We are building a box beam, 6,150 mm long, that rests on columns 3,685 mm apart. Its two walls are 9.53 mm thick, 520 high and 400.9 apart inside. Floor and roof fit between them, flush with their edges. Frames inside the box stand 300, 1,025, 1,690, 1,995 and 2,550 mm to either side of the beam's middle.

Your part is the plain length that serves in both floor and roof; lengths with openings are drawn separately and will match yours. Choose where the seams fall. A head of 1,245 kg travels along the beam and should bend it by less than 0.1 mm at mid-span. 60 a year.

Seams are best where something stands behind them, and the frames at 1,025 mm on either side divide the beam into three equal parts. Each plate is therefore 2,050 x 400.9 mm. One plain rectangle then serves in both floor and roof.

The thickness follows from the sag. With 9.53 mm floor and roof the box has I = 7.2 x 10^8 mm4. The head's 12.2 kN at mid-span gives FL^3/48EI = 0.084 mm. So short and deep a beam also gives by shear in its walls: with A = 9,900 mm2, FL/4GA = 0.014 mm. Together that is 0.098 mm, just inside the 0.1 mm allowed. The head's weight comes through guide blocks spread over 1,740 mm, not at one point, so the true sag is smaller.

S235 welds without preheating at this thickness. The plate is laser-cut, without holes or bends, and is painted with the finished beam.

The part in CadQuery (millimetres):

```python
"""Beam plate."""

import cadquery as cq

P10 = 9.53
BEAM_END, BEAM_DEEP = 3075, 420
BEAM_PART = 2 * BEAM_END / 3  # three lengths of plate

result = cq.Workplane("XY", origin=(0, BEAM_DEEP / 2, 0)).rect(BEAM_PART, BEAM_DEEP - 2 * P10).extrude(-P10)
```
